- The plate that presses on the part in a two-finger gripper. Users change it when it wears.
- Datum: its lower edge, on the centreline of its back.
- Back: a carrier 14.5 mm wide supports it from the lower edge to 30 mm up. Two M3 × 8 screws come through the carrier, 6 and 22 mm up, with 4.2 mm of thread left for the tip. A 3 mm pin stands at 14 mm.
- Front: a silicone pad 1.5 mm thick is moulded over the whole face. The pad's surface must lie 6.5 mm from the carrier.
- Gripping face at least 55 mm long and 24 mm wide.
- Load: 110 N square to the face, 59 mm up.
- Dry, among people. 8,000 a year.

The carrier and the pad leave exactly 5 mm for the plate, so only its outline and its material are open.

It is 64 mm long and 27 mm wide. The far corners are rounded to 5 mm, since they are the ones that meet hands and neighbouring parts; the lower ones get 1 mm.

The upper part stands free of the carrier. With 110 N applied 29 mm beyond the support, the bending moment is 3.2 N m, and a 27 × 5 mm section sees 28 MPa. It gives way by about 0.04 mm. 7075-T6 has ample reserve for knocks.

Three holes lie on the centreline. The two M3 threads use the plate's thickness, and the screws end 0.8 mm short of the pad. The pin between them sets the position, but not the angle: in the carrier's 3.4 mm holes the screws have 0.2 mm of play to each side, 8 mm from the pin, so a new tip can sit 1.4° askew, which is 1.25 mm at its far end. Its sides must be set parallel to the carrier's before the screws are tightened.

The pin's hole is 3.02 mm. At 3.00 mm it would leave a 3 mm dowel no play, and anodising would narrow it further, so the tip would bind on the pin when users change it. The hole is drilled to 2.8 mm before anodising and reamed to size after it, while it is still open at both ends.

It is milled from plate, tumbled and anodised black before the pad is moulded on. Plugs flush with the face close the three holes during moulding, since silicone would otherwise run into the threads.

The model, in build123d:

```python
"""Fingertip, lying on its back: x runs up from the lower edge, and z from the back toward the pad."""

from build123d import *

TIP_L = 64
TIP_W = 27
TIP_T = 5
TIP_CORNER = 5
TIP_SCREWS = (6, 22)
TIP_DOWEL = 14
DOWEL_HOLE = 3.02  # reamed after anodising, so that the tip slips over a 3 mm dowel


def outline(*corners):
    """A polygon. A corner's third number rounds it, or chamfers it if negative."""
    with BuildSketch() as sketch:
        Polygon(*[c[:2] for c in corners], align=None)
        for x, y, size in (c for c in corners if len(c) > 2):
            corner = sketch.vertices().sort_by_distance((x, y, 0))[0]
            if size > 0:
                fillet(corner, size)
            else:
                chamfer(corner, -size)
    return sketch.sketch


def tip_outline():
    return outline((0, -TIP_W / 2, 1), (TIP_L, -TIP_W / 2, TIP_CORNER), (TIP_L, TIP_W / 2, TIP_CORNER), (0, TIP_W / 2, 1))


with BuildPart() as tip:
    extrude(tip_outline(), amount=TIP_T)
    with Locations([(x, 0) for x in TIP_SCREWS]):
        Hole(1.5)
    with Locations((TIP_DOWEL, 0)):
        Hole(DOWEL_HOLE / 2)

result = tip.part
```
